Design the cap that closes the service opening under a robot's forearm, 200 a year, sealed to IP54 and painted. The opening's sealing face is tilted 7° to the arm's cross-section, its straight side the lower. It is a D: an arc of 70 mm radius about the arm's axis and a straight side 43.4 mm from the arc's centre, joined by flanks at 23°. A sponge strip 2 mm wide lies on it, pressed to 2 mm.

Three steel straps, held by screws in the forearm's side, hold the cap against the sponge. Their feet lie square to the arm axis, each with a Ø3.4 hole 54 mm from that axis and, further in, a notch 1.5 mm wide. One foot lies on the middle of the round side, 3.6 mm below the sealing face; the other two are 120° away, 2.7 mm below it. Cable loops hang up to 12 mm out of the opening.

The straps leave the outside of the cap free of screws, so the cap is a plain bevelled pan with fittings on its inside only. It is moulded in PC-ABS, with everything drawn along the arm's axis so that the tool needs no slides.

The pan reaches 25 mm below the sealing face with a 2.5 mm wall, which leaves the 12 mm cable loops well clear. Toward the rim the wall thickens to 2.9 mm, and to 3.7 mm along the straight side. The rim lies 2 mm off the sealing face and is wider than the 2 mm sponge, so the strip is pressed over its whole width.

Each strap foot gets a boss of Ø5.3 with a Ø2.3 hole for a 2.9 mm tapping screw. A rib beside the boss ends in a tongue, 1.1 mm thick at its tip, that enters the foot's notch and keeps the strap from turning while the screw is driven. Bosses and ribs have 0.6° of draft.

CAD program (build123d, mm):

```python
"""Forearm cap, drawn in place: z runs up the arm's axis from the elbow's pitch axis, and the arc's centre on the sealing face lies at z = 165.
The bulb is the end of the forearm that the cap closes; the cheek runs from it to the elbow, on the side of -y."""

import math
from types import SimpleNamespace as Sizes
from build123d import *

ARM_LENGTH = 400
ROLL_SEAM = 257  # the far end of the upper arm and of the forearm, each from its own pitch axis
STOCK = 1.5  # on faces that are machined
SEAM = 0.6
COVER_WALL = 2.5
STRAP_T = 2
STRAP_FOOT = 9.5
STRAP_NOTCH = 1.5
STRAP_HOLE = 5
STRAP_BOSS_D = 5.3
TAPPING_HOLE = 2.3
RIB_DRAFT = 0.6
RIB_T = 1.1
CAP_EDGE = 4
STRIP_WIDTH = 2
STRIP_FITTED = 2
ELBOW = Sizes(
    hull=[(-144, -64, 64, 64, 2, 2), (-135, -64, 64, 64, 2, 2), (-125, -68, 68, 68, 2, 2), (-114, -72, 73, 72, 2, 2.2), (-100, -74, 79, 74, 2, 2.8),
          (-78, -77, 84, 77, 2, 3.6), (-30, -79, 87, 79, 2, 3.9), (30, -80, 85, 80, 2, 4), (80, -80, 78, 80, 2, 4)],
    band=(71, 28, 10), wall=(62, 2, 18), taper=1.5, twist=0, ledge=(61, 0, -102, 2, 45, -20), corner=12,
    drum=[(60, -40), (60.5, -39), (60.7, -20), (61.4, 4)], foot=ROLL_SEAM + SEAM - ARM_LENGTH, foot_r=64, foot_face=-124,
    seam=-48, drum_r=60, cover_d=118.4, cover_foot=67, lugs=(56.5, 6, (0, 180)), straps=(62, 62))
FOREARM = Sizes(
    hull=[(-80, -92, 80, 114, 2.5, 2), (0, -100.5, 80, 114, 2.5, 2), (80, -100, 80, 102, 2.5, 2), (150, -94, 80, 85, 2.4, 2), (190, -86, 81, 82, 2.1, 2),
          (215, -81, 81, 81, 2, 2), (235, -72, 73, 73, 2, 2), (248, -65, 65, 65, 2, 2), (ROLL_SEAM + STOCK, -64, 64, 64, 2, 2)],
    band=(70, -78, 26), wall=(63, -53, 15), taper=7, twist=0.07, ledge=(70, 0, 165, 7, 18, 23), corner=10,
    neck_r=64, boss_r=ELBOW.drum_r, boss=ELBOW.seam - SEAM, boss_face=-55,
    cap=[(7, 2.5, -2.15), (25, 22, 0)], lugs=(61, 221, (90, 210, 330)), straps=(-53, -62, -62),
    hatch=(5, 2.2, 18), wings=(5, [(42, 135), (22, 155), (22, 170), (50, 210)]))
UP = (Align.CENTER, Align.CENTER, Align.MIN)


def tan(degrees):
    return math.tan(math.radians(degrees))


def polar(radius, degrees):
    return radius * math.cos(math.radians(degrees)), radius * math.sin(math.radians(degrees))


def chamfered(corners):
    """Corners (radius, z), or (radius, z, chamfer), as the points of an outline."""
    points = []
    for before, corner, after in zip(corners[-1:] + corners[:-1], corners, corners[1:] + corners[:1]):
        if len(corner) == 2:
            points.append(corner)
            continue
        for other in (before, after):
            share = corner[2] / math.dist(corner[:2], other[:2])
            points.append(tuple(a + (b - a) * share for a, b in zip(corner[:2], other[:2])))
    return points


def profile(corners):
    """The half section of a round piece, to revolve about z."""
    with BuildSketch(Plane.XZ) as sketch:
        with BuildLine():
            Polyline(chamfered(list(corners)), close=True)
        make_face()
    return sketch.sketch


def turned(corners, plane=Plane.XY):
    with BuildPart() as body:
        revolve(profile(corners), Axis.Z)
    return plane * body.part


def sleeve(inner, outer, z0, z1, plane=Plane.XY):
    return turned([(inner, z0), (outer, z0), (outer, z1), (inner, z1)], plane)


def spokes(lugs, about=Plane.XY):
    """A plane at each cover screw that looks outward, on the face where the cover's strap bears; its x runs along the axis."""
    radius, level, angles = lugs
    return [Plane(about.from_local_coords((*polar(radius, a), level)), x_dir=about.z_dir, z_dir=about.from_local_coords(polar(1, a)) - about.origin) for a in angles]


def ledge_plane(s):
    """The sloping underside of a bulb, looking at the pitch axis."""
    _, y, z, tilt, _, _ = s.ledge
    return Plane((0, y, z), x_dir=(-1, 0, 0), z_dir=(0, *polar(1, tilt - 90)))


def ledge_outline(s, drop, round_inset, straight_inset, corner=7):
    """The D of a bulb's underside: round, with two flanks that run to a straight side along the cheek."""
    radius, y, _, tilt, _, leave = s.ledge
    x, v = polar(radius - round_inset, -leave)
    straight = (s.wall[1] - y) / polar(1, tilt)[0] + s.corner + straight_inset
    end = x - (v - straight) * tan(leave)
    with BuildSketch(ledge_plane(s).offset(drop)) as sketch:
        with BuildLine():
            ThreePointArc((x, v), (0, radius - round_inset), (-x, v))
            Polyline((-x, v), (-end, straight), (end, straight), (x, v))
        make_face()
        fillet(sketch.vertices().group_by(Axis.Y)[0], corner)
    return sketch.sketch


def strap_places(s, about=Plane.XY):
    """The length and the place of each strap. Its x runs from the side screw toward the cover, and z outward from its inner face."""
    return [(abs(length), plane.location * Pos(0, 0, -STRAP_T) * Rot(0, 0, 180 * (length < 0))) for plane, length in zip(spokes(s.lugs, about), s.straps)]


def rib(width, plane, height=30):
    """Its tip lies in the plane, along x, and it grows with draft toward the wall."""
    with BuildPart() as blade:
        with BuildSketch(plane):
            Rectangle(width, RIB_T)
        extrude(amount=height, taper=-RIB_DRAFT)
    return blade.part


def strap_boss():
    """Drawn from the face that the strap's foot lies on, with x inward. A rib beside it ends in a tongue for the notch."""
    height, tongue, slope = 30, STRAP_FOOT - STRAP_HOLE - STRAP_NOTCH + 0.2, 30 * tan(RIB_DRAFT)
    with BuildPart() as boss:
        Cone(STRAP_BOSS_D / 2, STRAP_BOSS_D / 2 + slope, height, align=UP)
        add(rib(tongue, Plane((tongue / 2 + 1, 0, 0)), height))
        add(rib(2, Plane((tongue + 1, 0, -STRAP_T + 0.5)), height))
        Cylinder(TAPPING_HOLE / 2, height, align=UP, mode=Mode.SUBTRACT)
    return boss.part


def strap_bosses(s, about=Plane.XY):
    return [place * Pos(length, 0, -STRAP_HOLE) * Rot(0, 90, 0) * strap_boss() for length, place in strap_places(s, about)]


def pan(s, inset=0):
    """The blue underside of a bulb, shallow and bevelled, or the body that lies by inset inside it."""
    (drop, side, straight), (depth, floor_side, floor_straight) = s.cap
    with BuildPart() as body:
        loft([ledge_outline(s, -0.1 * inset, 0.5 + inset, inset - 1.5), ledge_outline(s, drop - inset / 2, side + 0.9 * inset, straight + inset),
              ledge_outline(s, depth - inset, floor_side + inset / 2, floor_straight + inset)], ruled=True)
        fillet(body.faces().sort_by(Axis(ledge_plane(s).origin, ledge_plane(s).z_dir))[-1].edges(), CAP_EDGE - inset)
    return body.part


def cap_rim(s):
    return ledge_plane(s).offset(STRIP_FITTED)


def bulb_shell(s):
    land = lambda drop, draft: Pos(0, 0, -drop) * ledge_outline(s, STRIP_FITTED, STRIP_WIDTH + 2 + draft, STRIP_WIDTH + draft)
    with BuildPart() as room:
        loft([land(-5, -0.2), land(30, 1.2)], ruled=True)
        add(pan(s, COVER_WALL), mode=Mode.INTERSECT)
    with BuildPart() as shell:
        add(pan(s))
        add(room.part, mode=Mode.SUBTRACT)
        split(bisect_by=cap_rim(s))
    return shell.part


def inside_cap(s, fittings):
    beyond = sleeve(0, 100, 0, 100, cap_rim(s)) - pan(s, COVER_WALL / 2)
    return [fitting - beyond for fitting in fittings]


with BuildPart() as cap:
    add(bulb_shell(FOREARM))
    add(inside_cap(FOREARM, strap_bosses(FOREARM)))

result = cap.part
```
